In an air cleaner, a filter drawer slides in over a fan. Between the metal shelf that holds the fan and the drawer's floor there is a gap, which this part bridges so that the fan draws through the filter. Datum: the fan's axis and the shelf's top face.

- The shelf's air hole is 76 × 62 mm with 24 mm corners, the short side along the drawer's travel.
- The drawer's flat floor runs 16 mm above the shelf. It is 109 mm wide, and its opening is 94 × 54 mm, centred on the axis when shut.
- The duct around it is 112 mm wide inside, and its back wall stands 36 mm from the axis.
- The drawer comes in through an opening in the cover, whose sill lies 15 mm above the shelf.
- The drawer and its 60 g filter rest on the part and slide over it. The fan adds up to 400 Pa of suction, and a foam seal over the drawer, which its rim squeezes from 16 to 12 mm, presses it down too.
- Indoor air; 600 a year.

The job is a spacer and an air seal in one, so I make it a plain collar: 104 × 70 mm outside, with 12 mm corners and 16 mm high. It surrounds both the shelf's hole and the drawer's opening, and stays inside the duct. The drawer's floor covers its top edge, which serves as the slide. That edge stands 1 mm above the cover's sill, so a drawer pushed in along the sill would butt against a square one. The outer top edge therefore has a chamfer of 1.5 mm at 45° all round: it starts 0.5 mm below the sill's height and lifts the drawer onto the collar. It leaves 1.2 mm of flat to slide on.

The load is small. Suction gives 400 Pa × 98 × 64 mm = 2.5 N, plus the drawer's weight and the push of the foam: about 7 N, if soft foam takes 10 kPa at that squeeze on some 350 × 2 mm of rim. All of it presses the drawer onto the collar, which helps the seal.

It is injection moulded in ABS. The ring has no undercut, so a simple two-part tool is enough for 600 a year. Both faces have half a degree of draft, which takes the wall from 3 mm at the foot to 2.7 mm under the chamfer. The wider foot is glued to the shelf, so there are no screw bosses in the air's way.

The part in OpenSCAD (millimetres):

```openscad
// Drawer seat. A collar round the fan's hole, on which the filter drawer slides.
//
// Drawn in the air cleaner's own axes: the fan's axis is at x = 0, y = -172, the shelf's top face at z = 397, and the drawer comes out toward -y.

$fn = 96;

WALL = 3;
DRAWER_Z = [412, 484];
SHELF_Z = [392, 397];
FAN_R = 172;
DRAWER_SEAT = [104, 70];
DRAWER_LEAD = 1.5;  // lifts the drawer from the cover's sill, 1 mm below the collar's top

CORNER_R = 12;
TAPER = 0.5;
eps = 0.01;

low = SHELF_Z[1];
high = DRAWER_Z[0] + 1;
thickness = WALL;

// A block with rounded corners, spanned by a copy of the children at each corner's axis.
module plan() {
    hull()
        for (i = [-1, 1], j = [-1, 1])
            translate([i * (DRAWER_SEAT[0] / 2 - CORNER_R),
                       j * (DRAWER_SEAT[1] / 2 - CORNER_R) - FAN_R, 0])
                children();
}

// A corner's cone between two heights, narrowed by an inset at each end.
module corner(z1, z2, inset1, inset2) {
    translate([0, 0, z1])
        cylinder(h = z2 - z1, r1 = CORNER_R - inset1, r2 = CORNER_R - inset2);
}

module outside() {
    // the lead is measured along the tapered side
    lead_z = high - DRAWER_LEAD * cos(TAPER);
    lead_inset = (lead_z - low) * tan(TAPER);
    top_inset = (high - low) * tan(TAPER) + DRAWER_LEAD;

    plan() {
        corner(low, lead_z, 0, lead_inset);
        corner(lead_z, high, lead_inset, top_inset);
    }
}

module room() {
    plan()
        corner(low - eps, high + eps,
               thickness + eps * tan(TAPER),
               thickness - (high - low + eps) * tan(TAPER));
}

difference() {
    outside();
    room();
}
```
